Shelves on our cart are stacked on round posts, four to a tier. This post holds the top shelf above the middle one.

Start from the upper face of the middle shelf's rail. The post stands on it and carries the next rail, whose underside is 230 up. The lower rail is 18 thick with a 10.5 hole; directly below it is the end of another post, with an M10 thread 23 deep. A 2.5 mm shelf sheet with a 16 hole lies on the lower rail, round the post. From above, an M10 bolt reaches 19 past the upper rail's underside.

The top shelf bears 25 kg. Someone may also push it sideways with 200 N, 250 above the datum, shared by the four posts. The joints must not work loose on rough floors. Trainees will assemble it with ordinary spanners, in damp air. Yearly need: 120.

A sideways push tries to rock the post on its seat, so the joint matters more than the rod. Each post sees 50 N x 250 mm = 12.5 N m. That stresses a 15 mm rod to only about 40 MPa, even across its spanner flats.

At the seat, an M10 stud tightened to 15 N m clamps with about 15/(0.2 x 0.010) = 7.5 kN. On a 15 mm face round a 10.5 hole, the joint starts to open at about 21 N m, so it stays shut. Shaking could still turn the threads, so the stud and the bolt above are set with medium thread lock. The end faces are left unpainted, because paint would creep and lose that clamp. Both threads are masked too, as powder coat would jam them.

The stud is part of the post, 35 long: 18 through the rail and 17 into the thread below. A 3 mm relief with a full radius ends its thread. The upper end is tapped M10, 23 deep. Flats 13 across start 2.5 up, just above the shelf sheet. Turned free-cutting bar suits 120 a year, with powder coat elsewhere.

The part in CadQuery (millimetres):

```python
"""Upper post."""

import cadquery as cq

EDGE = 0.5  # lead-in chamfer
RAIL = 18
SHELF_T = 2.5
SHELF_PITCH = 248
POST_D, POST_THREAD, POST_FLATS, POST_FLAT_L, POST_TAP, POST_DRILL = 15, 10, 13, 14, 23, 29
POST_L = SHELF_PITCH - RAIL
UPPER_STUD = 35
STUD_RELIEF = 3
STUD_RELIEF_D = 7.8
COARSE = {3: 0.5, 4: 0.7, 5: 0.8, 6: 1, 8: 1.25, 10: 1.5, 16: 2}


def tap_drill(d):
    return round(d - COARSE[d] + 0.01, 1)


def turned(*points):
    """Revolves a section of (diameter, z) about z."""
    section = cq.Workplane("XZ").polyline([(d / 2, z) for d, z in points]).close()
    return section.revolve(360, (0, 0, 0), (0, 1, 0))


stud = UPPER_STUD
core = tap_drill(POST_THREAD)

rod = turned(
    (0, -stud), (POST_THREAD - 2, -stud), (POST_THREAD, 1 - stud), (POST_THREAD, 0),
    (POST_D, 0), (POST_D, POST_L), (POST_THREAD + 2 * EDGE, POST_L), (POST_THREAD, POST_L - EDGE),  # stud, rod and the countersink at its upper end
    (POST_THREAD, POST_L - POST_TAP), (core, POST_L - POST_TAP),
    (core, POST_L - POST_DRILL), (0, POST_L - POST_DRILL - 0.3 * core),  # tapped hole with its core hole and drill point
)

relief = (  # full radius
    cq.Workplane("XZ")
    .pushPoints([(STUD_RELIEF_D / 2 + STUD_RELIEF, -STUD_RELIEF / 2)])
    .slot2D(2 * STUD_RELIEF, STUD_RELIEF)
    .revolve(360, (0, 0, 0), (0, 1, 0))
)

flats = (  # spanner flats
    cq.Workplane("XY", origin=(0, 0, SHELF_T))
    .rarray(POST_FLATS + 2, 1, 2, 1)
    .rect(2, POST_D)
    .extrude(POST_FLAT_L)
)

result = rod.cut(relief).cut(flats)
```
